The fork at the end of a robot's forearm holds the wrist between two cheeks. Datum: wrist centre, bend axis along y, forearm toward +x.

- Forearm tube at x = 440: face Ø190, nose Ø96, twelve M10 on Ø116, two Ø12 pins at 75 radius.
- Bend reducer, far side: flange Ø188 on y = 112, spigot Ø156, twelve M8 on Ø172; 2500 N m peak.
- Near side, same axis: bearing Ø125 × 13 and seal Ø120 × 12.
- Cross shafts at x = 288. Near carrier: spigot Ø64, face y = −100, six M6 on Ø82. Far carrier: Ø100, face y = 112, six M6 on Ø118. Bevel gears between them run in grease.
- Belts run outside the cheeks from y = ±152, under covers on y = ±147. Each has an idler, held by an M8 screw at x = 149, z = 41.7 on the near cheek and −41.7 on the far one.
- The wrist swings 125° each way. Round the bend axis it takes up 110 radius and y −100 to 62. Its Ø192 front, which ends 208 from the axis, reaches y = 82 from 83 radius and y = 96 from 113 radius.
- Washed down; light; 300 a year.

The piece has machined seats on three sides and weighs on the elbow, so it is one casting in aluminium A356. Its closed rooms need sand cores. It is milled from both sides and from the neck.

Each cheek is an oval, 111 mm in radius round the wrist and 102 round the cross shafts. That gives a flat rim for a cover with seventeen M5 screws. The outer faces stand 294 mm apart, just inside the belts.

The near cheek has an open bore for the support bearing and its seal. The far one is a pocketed web with the reducer's Ø156 seat, whose 1.5 mm lead-in spares the O-ring. All seats on the cheeks open outward, so the bend reducer, the bearings and the cross shafts can be taken out sideways.

Behind the wrist a closed room with walls of about 10 mm holds the bevel gears' grease, with two ports on top. From there the body blends from a rounded rectangle to the tube's Ø190. Cast blocks inside the gap limit the wrist's swing.

All screw holes round the grease room end blind. The far carrier's six M6 holes are 19.5 mm deep with the drill's tip and would come out in the room through a boss of 18, so the boss is 24 thick. The near cover's M5 holes are 15.2 mm deep with the tip. In a plain cheek six of them would pass the room with 1 mm of wall, and four more, at x = 72 and 144, would come out in the gap, where the cheek is 14 thick. These ten end in cast lands of Ø18 that reach 20 mm in from the cheek's face and leave 4.8 mm under the drill. So grease can't reach the belts through the screw holes, nor wash water the threads from the gap. A plug's sealing ring needs a flat of Ø18 and wouldn't seal on the cast skin, so the two ports' bosses are cast 3 mm higher and faced over their full Ø22 when they are drilled.

The model, in FreeCAD:

```python
"""Fork."""

import math
import FreeCAD as App
import Part
from FreeCAD import Vector

UP, DOWN, NEAR, FAR, FRONT, REAR = (0, 0, 1), (0, 0, -1), (0, -1, 0), (0, 1, 0), (-1, 0, 0), (1, 0, 0)
STOCK = 3  # left on castings where they are machined
LEAD_IN, SEAL_LEAD = 0.5, 1.5  # chamfer on seats, spigots and shaft ends; where an O-ring or a lip seal passes
GRIP = 0.015
PITCH = {3: 0.5, 5: 0.8, 6: 1, 8: 1.25, 10: 1.5, 12: 1.75, 16: 2}
TAP_DRILL = {3: 2.5, 5: 4.2, 6: 5, 8: 6.8, 10: 8.5, 12: 10.2, 16: 14}


class Holes:
    """Drilled against way; tap: the thread's depth; pitch, if it is fine"""

    def __init__(self, spots, way, d, depth, tap=0, pitch=None):
        self.spots, self.way, self.d, self.depth, self.tap, self.pitch = spots, way, d, depth, tap, pitch


class Seat:
    """A round recess"""

    def __init__(self, spots, way, d, depth, fit=False, lead=LEAD_IN):
        self.spots, self.way, self.d, self.depth, self.fit, self.lead = spots, way, d, depth, fit, lead


def facing(spot, way):
    """The plane at spot that looks along way."""
    way = Vector(way).normalize()
    first = Vector(FAR) if abs(way.x) > 0.5 else Vector(REAR)
    first = (first - way * first.dot(way)).normalize()
    return App.Placement(Vector(spot), App.Rotation(first, way.cross(first), way, "ZXY"))


def ring(centre, way, radius, angles):
    """Points on a bolt circle; a count gives even steps, the first half a step from the x axis."""
    angles = [(k + 0.5) * 360 / angles for k in range(angles)] if isinstance(angles, int) else angles
    plane = facing(centre, way)
    return [plane.multVec(Vector(*toward(radius, a), 0)) for a in angles]


def tapped(spots, way, size, thread):
    return Holes(spots, way, size, thread + 3 * PITCH[size], thread)


def port(spots, way, depth):
    """An M10x1 grease port."""
    return Holes(spots, way, 10, depth, 10, 1)


def gauge(spot, way, depth=8):
    """One of the two reamed holes that a pin gauge lines up when an axis is at zero"""
    return Holes([spot], way, 6, depth)


RV5_NOSE, RV5_FLANGE, RV5_FRONT, RV5_CASE_BOLTS = 156, 188, 50, (8, 86, 12)
TENSIONER_THROW = 5


def toward(distance, degrees):
    return distance * math.cos(math.radians(degrees)), distance * math.sin(math.radians(degrees))


def case_spots(case_bolts, output, way, depth):
    return ring(Vector(output) - Vector(way) * depth, way, *case_bolts[1:])


CROSS_X = 288  # the cross shafts
NECK_X = 440
NECK_RADIUS = 95
NOSE_D = 96
NECK_BOLTS = (10, 58, 12)
NECK_DOWEL, NECK_DOWELS = (12, 28), ring((NECK_X, 0, 0), REAR, 75, (0, 150))  # they clock the fork; the nose centres it, and the bolts' friction carries the roll torque
FORK_FRONT_RADIUS, FORK_REAR_RADIUS, FORK_HALF, FORK_WALL = 111, 102, 147, 10
FORK_GAP = [(-130, -133), (200, -133, 32), (202, 10, 60), (186, 58, 40), (122, 98, 30), (-130, 98)]  # x, y
FORK_NECK = [(280, -138, 141, 101, 6), (330, -130, 141, 101, 20), (368, -112, 128, 99, 56), (404, -99, 103, 96.5, 85), (NECK_X + STOCK, -95, 95, 95, 94)]  # x, y from and to, half height, corner
FORK_ROOM = [(212, -140), (212, 20, 30), (196, 70, 20), (160, 110), (372, 110), (372, -140)]  # x, y
WRIST_STOP = [(99, 90, 130, 46, 86), (85, 106, 124, 52, 70)]  # y, x from and to, z from and to
NEAR_BOSS_Y, FAR_BOSS_Y, TRUNNION_Y, CHEEK_FLOOR_Y = -106, 84, -100, 112
TRUNNION_SPIGOT = 64
TRUNNION_BOLTS = (6, 41, 6)
CARTRIDGE_D = 100
CARTRIDGE_BOLTS = (6, 59, 6)
CHEEK_IDLER = (CROSS_X / 2, 41.7)
TENSIONER_SCREWS = {way: (CHEEK_IDLER[0] + TENSIONER_THROW, way[1] * FORK_HALF, -way[1] * CHEEK_IDLER[1]) for way in (NEAR, FAR)}
BEND_OUTPUT = (0, CHEEK_FLOOR_Y - RV5_FRONT, 0)
COVER_INSET = 7.5  # the rim screws, from the edge


def rim_screws(y):
    """Seventeen screws round an oval cover."""
    front, rear = FORK_FRONT_RADIUS - COVER_INSET, FORK_REAR_RADIUS - COVER_INSET
    sides = [(CROSS_X * k / 4, side * (front + (rear - front) * k / 4)) for k in range(5) for side in (-1, 1)]
    ends = [toward(front, 180 + a) for a in (-57, -20, 20, 57)] + [(CROSS_X + x, z) for x, z in (toward(rear, a) for a in (-48, 0, 48))]
    return [(x, y, z) for x, z in sides + ends]


FORK_PORTS = [(270, 30, 108), (350, -30, 106)]  # inlet and outlet
FORK_FACES = [((CROSS_X / 2 - 4.5, way[1] * FORK_HALF, 0), way, 506, 226) for way in (NEAR, FAR)]  # flats that are milled: spot, way, long, wide
FORK_SEATS = [
    Seat([(0, -FORK_HALF, 0)], NEAR, 125 - GRIP, 16, True),
    Seat([(0, -FORK_HALF + 16, 0)], NEAR, 120, 17, True),
    Seat([(CROSS_X, TRUNNION_Y, 0)], NEAR, 104, 0),
    Seat([(CROSS_X, TRUNNION_Y, 0)], NEAR, TRUNNION_SPIGOT, 21, True),
    Seat([(0, CHEEK_FLOOR_Y, 0)], FAR, RV5_FLANGE + 3, 0),
    Seat([(0, CHEEK_FLOOR_Y, 0)], FAR, RV5_NOSE, 29, True, SEAL_LEAD),
    Seat([(CROSS_X, CHEEK_FLOOR_Y, 0)], FAR, 138, 0),
    Seat([(CROSS_X, CHEEK_FLOOR_Y, 0)], FAR, CARTRIDGE_D, 25, True),
    Seat([(NECK_X, 0, 0)], REAR, 2 * NECK_RADIUS + 4, 0),
    Seat([(NECK_X, 0, 0)], REAR, NOSE_D, 37, True),
    Seat(FORK_PORTS, UP, 24, 0),  # the ports' bosses are faced for their plugs
]
FORK_HOLES = [
    *[tapped(rim_screws(way[1] * FORK_HALF), way, 5, 11.5) for way in (NEAR, FAR)],
    tapped(ring((CROSS_X, TRUNNION_Y, 0), NEAR, *TRUNNION_BOLTS[1:]), NEAR, 6, 13),
    tapped(case_spots(RV5_CASE_BOLTS, BEND_OUTPUT, NEAR, RV5_FRONT), FAR, 8, 19),
    tapped(ring((CROSS_X, CHEEK_FLOOR_Y, 0), FAR, *CARTRIDGE_BOLTS[1:]), FAR, 6, 15),
    tapped(ring((NECK_X, 0, 0), FRONT, *NECK_BOLTS[1:]), REAR, 10, 24),
    Holes(NECK_DOWELS, REAR, NECK_DOWEL[0] - GRIP, 18),
    *[tapped([spot], way, 8, 16) for way, spot in TENSIONER_SCREWS.items()],
    tapped([(300, y, -112) for y in (-12, 30)], DOWN, 8, 10),
    port(FORK_PORTS, UP, 26),
    gauge((0, 92, 106.5), UP),
]


def rounded_path(corners):
    """A closed wire along corners (u, v) or (u, v, radius)."""
    points, edges, stops = [Vector(c[0], c[1], 0) for c in corners], [], []
    for k, (corner, p) in enumerate(zip(corners, points)):
        if len(corner) < 3:
            stops.append((p, None, p))
            continue
        a, b = (points[k - 1] - p).normalize(), (points[(k + 1) % len(points)] - p).normalize()
        half = a.getAngle(b) / 2
        run = corner[2] / math.tan(half)
        stops.append((p + a * run, p + (a + b).normalize() * (corner[2] * (1 / math.sin(half) - 1)), p + b * run))
    for k, (start, middle, end) in enumerate(stops):
        if middle is not None:
            edges.append(Part.Arc(start, middle, end).toShape())
        following = stops[(k + 1) % len(stops)][0]
        if (following - end).Length > 1e-6:
            edges.append(Part.LineSegment(end, following).toShape())
    return Part.Wire(edges)


def outline(corners):
    return Part.Face(rounded_path(corners))


def rectangle(u0, u1, v0, v1, *radius):
    return [(u0, v0, *radius), (u1, v0, *radius), (u1, v1, *radius), (u0, v1, *radius)]


def oval(a, radius_a, b, radius_b):
    """Two circles and their tangents."""
    a, b = Vector(*a, 0), Vector(*b, 0)
    sine = (radius_a - radius_b) / (b - a).Length
    along = (b - a).normalize()
    up, down = (along * sine + Vector(-along.y, along.x, 0) * (side * math.sqrt(1 - sine**2)) for side in (1, -1))
    return Part.Face(Part.Wire([
        Part.LineSegment(a + up * radius_a, b + up * radius_b).toShape(),
        Part.Arc(b + up * radius_b, b + along * radius_b, b + down * radius_b).toShape(),
        Part.LineSegment(b + down * radius_b, a + down * radius_a).toShape(),
        Part.Arc(a + down * radius_a, a - along * radius_a, a + up * radius_a).toShape()]))


def across(shape, axis, distance):
    """A flat shape set across an axis. Across x it is in (y, z), across y in (x, z), across z in (x, y)."""
    along, turn = {
        "x": (REAR, App.Rotation(Vector(1, 1, 1), 120)),
        "y": (FAR, App.Rotation(Vector(1, 0, 0), 90)),
        "z": (UP, App.Rotation()),
    }[axis]
    return shape.transformed(App.Placement(Vector(along) * distance, turn).toMatrix())


def prism(sketch, axis, start, end, edge=0):
    """A sketch drawn along an axis, with its rims rounded by edge."""
    sketch = outline(sketch) if isinstance(sketch, list) else sketch
    along = Vector({"x": REAR, "y": FAR, "z": UP}[axis])
    solid = across(sketch, axis, start).extrude(along * (end - start))
    if edge:
        rims = [e for e in solid.Edges if abs((e.Vertexes[-1].Point - e.Vertexes[0].Point).dot(along)) < 0.01]
        solid = solid.makeFillet(edge, rims)
    return solid


def rod(d, spot, way, start, end, edge=0):
    """A cylinder on the line through spot, between two distances along way."""
    solid = Part.makeCylinder(d / 2, end - start, Vector(0, 0, start))
    if edge:
        solid = solid.makeFillet(edge, [e for e in solid.Edges if isinstance(e.Curve, Part.Circle)])
    return solid.transformed(facing(spot, way).toMatrix())


def spun(corners, spot=(0, 0, 0), way=UP):
    """An outline in (radius, height), turned about the line through spot."""
    solid = across(outline(corners), "y", 0).revolve(Vector(0, 0, 0), Vector(0, 0, 1), 360)
    return solid.transformed(facing(spot, way).toMatrix())


def drilled(table):
    """What the drills and taps of a table take away. Threads are plain, at the major diameter."""
    tools = []
    for row in table:
        r = (row.d - row.pitch if row.pitch else TAP_DRILL[row.d] if row.tap else row.d) / 2
        mouth = [(row.d / 2, STOCK), (row.d / 2, -row.tap), (r, -row.tap)] if row.tap else [(r, STOCK)]
        shape = [(0, STOCK), *mouth, (r, -row.depth), (0, -row.depth - r * math.tan(math.radians(31)))]
        tools += [spun(shape, spot, row.way) for spot in row.spots]
    return tools


def mill_away(seats=(), faces=(), above=STOCK + 0.5):
    """The cuts of a casting's machining, one list of solids after the other."""
    for spot, way, long, wide in faces:
        flat = prism(rectangle(-long / 2, long / 2, -wide / 2, wide / 2), "z", 0, above)
        yield [flat.transformed(facing(spot, way).toMatrix())]
    for seat in seats:
        r = seat.d / 2
        mouth = [(r + seat.lead, above), (r + seat.lead, 0), (r, -seat.lead)] if seat.fit else [(r, above)]
        yield [spun([(0, above), *mouth, (r, -seat.depth), (0, -seat.depth)], spot, seat.way) for spot in seat.spots]


def fork_side(less=0):
    return oval((0, 0), FORK_FRONT_RADIUS - less, (CROSS_X, 0), FORK_REAR_RADIUS - less)


def fork_neck():
    """From the square of the cheeks to the round of the tube."""
    sections = [across(rounded_path(rectangle(y0, y1, -half, half, corner)), "x", x) for x, y0, y1, half, corner in FORK_NECK]
    return Part.makeLoft(sections, True, False, False, 8)


def fork_casting():
    wall, cross, centre = FORK_WALL, (CROSS_X, 0, 0), (0, 0, 0)
    lands = [rod(18, spot, FAR, 0, 20) for spot in rim_screws(-FORK_HALF) if 0 < spot[0] < 360]  # ten of the near cover's holes end in these, not in the gap or the grease room
    fork = prism(fork_side(), "y", -FORK_HALF - STOCK, FORK_HALF + STOCK)
    fork = fork.fuse(fork_neck()).removeSplitter()
    fork = fork.cut(prism(FORK_GAP, "z", -150, 150).cut(lands))
    lumps = [
        spun([(0, -135), (108, -135), (104, NEAR_BOSS_Y, 6), (0, NEAR_BOSS_Y)], centre, FAR),
        spun([(0, 100), (108, 100), (105, FAR_BOSS_Y, 4), (0, FAR_BOSS_Y)], centre, FAR),
    ]
    for side in (-1, 1):
        sections = [across(rounded_path(rectangle(x0, x1, side * z0, side * z1, 4)), "y", y) for y, x0, x1, z0, z1 in WRIST_STOP]
        lumps.append(Part.makeLoft(sections, True, True))
    lumps.append(prism(oval((300, -12), 12, (300, 30), 12), "z", -112, -95))
    lumps += [rod(22, spot, UP, -14, STOCK, 1.5) for spot in FORK_PORTS]
    lumps.append(rod(24, TENSIONER_SCREWS[NEAR], FAR, 0, 26, 3))
    for lump in lumps:
        fork = fork.fuse(lump).removeSplitter()
    # The cored rooms
    bosses = [rod(124, cross, FAR, -160, TRUNNION_Y + 20), rod(140, cross, FAR, CHEEK_FLOOR_Y - 24, 160), *lands]  # the far carrier's holes end blind in the second
    room = prism(fork_side(wall + 1), "y", -FORK_HALF + wall, CHEEK_FLOOR_Y - wall).common(prism(FORK_ROOM, "z", -120, 120))
    cores = [
        room.cut(bosses),
        prism(rectangle(-80, 86, -84, 84, 60), "x", CROSS_X + 20, NECK_X - 36, 12),  # clear of the far carrier's boss
        prism(fork_side(15), "y", CHEEK_FLOOR_Y + STOCK, 200).cut(rod(40, TENSIONER_SCREWS[FAR], FAR, -40, 10)),  # pocket of the far cheek
        rod(RV5_NOSE - 2 * STOCK, centre, FAR, 70, 130),
        rod(114, centre, FAR, -160, -100),
        spun([(0, -160), (53, -160), (53, TRUNNION_Y - STOCK), (29, TRUNNION_Y - STOCK), (29, 0), (47, 0), (47, 130), (0, 130)], cross, FAR),
        rod(NOSE_D - 2 * STOCK, centre, REAR, 350, NECK_X + 10),
    ]
    for core in cores:
        fork = fork.cut(core)
    return fork.removeSplitter()


piece = fork_casting()
for cut in mill_away(FORK_SEATS, FORK_FACES):
    piece = piece.cut(cut)
for row in FORK_HOLES:
    piece = piece.cut(drilled([row]))

result = piece.removeSplitter()
Part.show(result)
```
